- Shaped to each wearer, 200 a year.
- Job: presses on the limb beside the shin, in a window of a rigid prosthetic socket. Two runs of a lace carry it and draw it in; it has no other guide.
- Datum: the panel's middle on the socket's outside.
- Window: 33.2 x 141.2 mm, centred, with corner radii of 16.1 mm. The panel slides out by 10 mm. The lace is 1.2 mm thick and must not jam at the edge.
- Lace runs cross at 35 mm above and 35 mm below the datum, in guide tubes of 3.2 mm outside diameter that follow the socket's curve.
- Inside: an 8 mm foam pad, glued on and curved to 45 mm radius.
- Load: up to 445 N in each run, kinked by as much as 50 degrees at the panel's edges.
- Sweat and rinsing.

Since the outside differs for each wearer and the tubes run in curved ways inside the wall, I print the panel in PA12. A piece cut from sheet would need the tubes glued on its face.

It measures 30 x 138 mm with 14.5 mm corners, which leaves 1.6 mm all round, wider than the lace. The inner face is a 45 mm cylinder for the pad, and the wall is 4.6 mm thick at the middle. Over each 3.5 mm channel the outside swells by about 3.3 mm, so the tube stays covered.

The lace loads the panel hardest at its four mouths. The tubes stop 2.5 mm short of the edge, so the lace bends over their smooth ends. From there an oval funnel opens toward the limb, about 20 mm wide where it breaks through the inner face. A narrow slot there would be a notch in the most stressed section. With the lace at its limit there is little margin, so the panel needs a pull test.

The part in CadQuery (millimetres):

```python
"""Left panel, drawn in its place in the socket: origin on the socket's axis, z up, y to the front.
The panel's middle on the socket's outside lies at about (-24.1, 46.8, 116)."""

import math
import cadquery as cq

RING_TOP_D = 65
RING_H = 10
SOCKET_ROWS = [(RING_H, RING_TOP_D / 2, -RING_TOP_D / 2, RING_TOP_D / 2, 0), (17, 37, -36, 38.5, 1), (30, 42, -40, 44, 1.5), (47, 45.5, -42.5, 48, 2),
               (64, 47, -43, 50.5, 2), (81, 47.5, -43, 52, 2), (107, 48, -43, 54, 2), (127, 48.5, -43, 56, 2), (149, 49.5, -43, 58, 2),
               (172, 51, -43.5, 60, 2), (192, 54, -45, 62, 2), (210, 58, -48, 65, 2), (222, 60, -50, 66, 1), (236, 61, -51, 67, 1),
               (256, 61.5, -51.5, 68, 1)]
SEAM = -110  # the angle at which the sections close, clear of the windows
SHIN = 0.025  # the section is flatter at the calf and fuller at the shin
LACE_LOW, LACE_HIGH = 81, 151
TURNS = ((92, 20), (82, 30))  # apex angle and corner radius of the front and the rear turnaround
GIRTH_R = 48  # mean radius along the lace
RIDGE_H, RIDGE_W = 3.3, 5.5
KEEL_H, KEEL_W, KEEL_L = 4.5, 11, 170  # stiffens the strut between the front windows against the lace
GUIDE_BORE = 2
CHANNEL_D = 3.5
PANEL_L = 138
SETBACK, RELIEF_W = 2.5, 2  # the tubes end short of each edge, in a notch, so the lace bends over PTFE only
EXIT_DEPTH = 2.5
SCALLOP_W, SCALLOP_DEPTH = 30, 6  # a panel bends most where the lace leaves it, so its notch is an oval funnel under the edge: its width at this depth
PANEL_ANGLE, PANEL_W, PANEL_R = -147, 30, 14.5
PAD_R, PAD_DEPTH, PAD_LEAN = 45, 4.6, 4
PANEL_Z = (LACE_LOW + LACE_HIGH) / 2


def sin(degrees):
    return math.sin(math.radians(degrees))


def cos(degrees):
    return math.cos(math.radians(degrees))


def blend(rows, at):
    """The columns of a table between its rows, on smooth curves."""
    k = min(max(sum(row[0] <= at for row in rows) - 1, 0), len(rows) - 2)
    before, a, b, after = rows[max(k - 1, 0)], rows[k], rows[k + 1], rows[min(k + 2, len(rows) - 1)]
    step = b[0] - a[0]
    t = (at - a[0]) / step
    return [a[i] + (b[i] - a[i]) * t * t * (3 - 2 * t)
            + step * t * (1 - t) * ((1 - t) * (b[i] - before[i]) / (b[0] - before[0]) - t * (after[i] - a[i]) / (after[0] - a[0])) for i in range(1, len(a))]


def form(angle, z):
    half, back, front, shift = blend(SOCKET_ROWS, z)
    full = 1 - SHIN * math.tanh((z - RING_H) / 20) * cos(3 * angle)
    return cq.Vector(shift + half * full * sin(angle), (back + front) / 2 - (front - back) / 2 * full * cos(angle), z)


def outward(angle, z):
    along = form(angle + 0.5, z) - form(angle - 0.5, z)
    return cq.Vector(along.y, -along.x, 0).normalized()


def skin(angle, z, lift=0.0):
    """A point of the socket's smooth outside, lifted square to the wall."""
    normal = outward(angle, z)
    slope = (form(angle, z + 0.5) - form(angle, z - 0.5)).dot(normal)
    return form(angle, z) + normal * (lift * math.hypot(1, slope))


def arc_mm(degrees):
    return math.radians(degrees) * GIRTH_R


def off_outline(u, v, half_u, half_v, corner):
    """Distance outside (+) or inside (-) a rounded rectangle."""
    du, dv = abs(u) - half_u + corner, abs(v) - half_v + corner
    return math.hypot(max(du, 0), max(dv, 0)) + min(max(du, dv), 0) - corner


def ridge(angle, z):
    """How far the wall swells over the buried guide tube."""
    (front, front_r), (rear, rear_r) = TURNS
    middle, half = (front + rear + 360) / 2, arc_mm(rear + 360 - front) / 2
    around = (angle - middle + 180) % 360 - 180
    swell = 0
    for u in (arc_mm(around), arc_mm(around - math.copysign(360, around))):
        off = off_outline(u, z - PANEL_Z, half, (LACE_HIGH - LACE_LOW) / 2, rear_r if u > 0 else front_r)
        swell += (1 + (off / RIDGE_W) ** 2) ** -4.5
    return RIDGE_H * swell ** (1 / 3)


def keel(angle, z):
    """How far the wall swells down the shin."""
    return KEEL_H * math.exp(-(arc_mm(angle % 360 - 180) / KEEL_W) ** 2 - ((z - PANEL_Z) / (KEEL_L / 2)) ** 8)


def socket_loft(bottom, lift, step, count):
    """A solid through level sections of the skin, from bottom to above the brim."""
    top = SOCKET_ROWS[-1][0]
    levels = round((top - bottom) / step)
    sections = []
    for k in range(levels + 1):
        z = bottom + (top - bottom) * k / levels
        angles = [SEAM + 360 * i / count for i in range(count)]
        points = [skin(angle, z, lift(angle, z)) for angle in angles]
        sections.append(cq.Wire.assembleEdges([cq.Edge.makeSpline(points, periodic=True, parameters=list(range(count + 1)))]))
    return cq.Solid.makeLoft(sections)


def socket_outside():
    return socket_loft(RING_H, lambda angle, z: math.hypot(ridge(angle, z), keel(angle, z)), 3, 80)


def panel_plane():
    """On the skin at the panel's middle: y up, z the way that it slides out."""
    normal = outward(PANEL_ANGLE, PANEL_Z)
    return cq.Plane(skin(PANEL_ANGLE, PANEL_Z), xDir=cq.Vector(0, 0, 1).cross(normal), normal=normal)


def panel_prism():
    outline = cq.Sketch().rect(PANEL_W, PANEL_L).vertices().fillet(PANEL_R)
    return cq.Workplane(panel_plane()).workplane(offset=-25).placeSketch(outline).extrude(50)


def pad_plane():
    """On the axis of the pad's cylindrical seat: y along it, z through the panel's middle."""
    plane = panel_plane()
    normal = plane.zDir * cos(PAD_LEAN) - cq.Vector(0, 0, sin(PAD_LEAN))
    return cq.Plane(plane.origin - normal * (PAD_R + PAD_DEPTH), xDir=plane.xDir, normal=normal)


def crossing(z, side, beyond):
    """The angle at which the lace level z passes the panel's edge on that side, beyond it by so many mm."""
    plane, inner = panel_plane(), PANEL_ANGLE
    outer = inner + side * 60
    for _ in range(20):
        angle = (inner + outer) / 2
        if abs((skin(angle, z) - plane.origin).dot(plane.xDir)) < PANEL_W / 2 + beyond:
            inner = angle
        else:
            outer = angle
    return angle


def run(z, start, end):
    count = max(round(abs(end - start) / 9), 2)
    return [(start + (end - start) * k / count, z) for k in range(count + 1)]


def guide_paths():
    """The panel's two lengths of guide tube, upper and lower, in the lace's order."""
    routes = [run(z, crossing(z, side, -SETBACK), crossing(z, -side, -SETBACK)) for z, side in ((LACE_HIGH, 1), (LACE_LOW, -1))]
    return [cq.Edge.makeSpline([skin(angle, z) for angle, z in spots]) for spots in routes]


def across(point, way):
    """Square to a way in the socket's wall, with y toward the limb."""
    return cq.Plane(point, xDir=way.cross(cq.Vector(point.x, point.y, 0)), normal=way)


def stations(path, beyond):
    """The planes across a path at even distances, run straight on beyond each end."""
    length = path.Length()
    count = math.ceil((length + 2 * beyond) / 2.5)
    for k in range(count + 1):
        along = (length + 2 * beyond) * k / count - beyond
        at = min(max(along / length, 0), 1)
        way = path.tangentAt(at)
        yield across(path.positionAt(at) + way * (along - at * length), way)


def pipe(path, diameter, beyond=0):
    """A round rod along a path in the socket's wall."""
    return cq.Solid.makeLoft([cq.Workplane(plane).circle(diameter / 2).val() for plane in stations(path, beyond)])


def scallop(mouth, way):
    """The notch at a panel's edge: half an oval funnel through the channel's floor, which opens the way that the panel slides in."""
    inward = across(mouth, way).yDir
    throat = mouth + way * SETBACK + inward * (GUIDE_BORE / 2)
    sections = []
    for width, depth in ((RELIEF_W, 0), (SCALLOP_W, SCALLOP_DEPTH)):
        plane = cq.Plane(throat - panel_plane().zDir * depth, xDir=way, normal=inward)
        sections.append(
            cq.Workplane(plane)
            .moveTo(0, width / 2)
            .ellipseArc(EXIT_DEPTH, width / 2, 90, 270)
            .lineTo(SETBACK, -width / 2)
            .lineTo(SETBACK, width / 2)
            .close()
            .val()
        )
    return cq.Solid.makeLoft(sections, True)


def channels():
    """The ways of the guide tubes in the panel, open through the cut edges, and their notches."""
    paths = guide_paths()
    mouths = [(path.positionAt(end), path.tangentAt(end) * way) for path in paths for end, way in ((0, -1), (1, 1))]
    return [pipe(path, CHANNEL_D, 3 * SETBACK) for path in paths] + [scallop(*mouth) for mouth in mouths]


def pad_seat():
    plane = pad_plane()
    return (
        cq.Workplane(cq.Plane(plane.origin, xDir=-plane.zDir, normal=plane.yDir))
        .workplane(offset=-PANEL_L)
        .circle(PAD_R)
        .extrude(2 * PANEL_L)
    )


panel = cq.Workplane(obj=socket_outside()).intersect(panel_prism()).cut(pad_seat())
for way in channels():
    panel = panel.cut(way)

result = panel
```
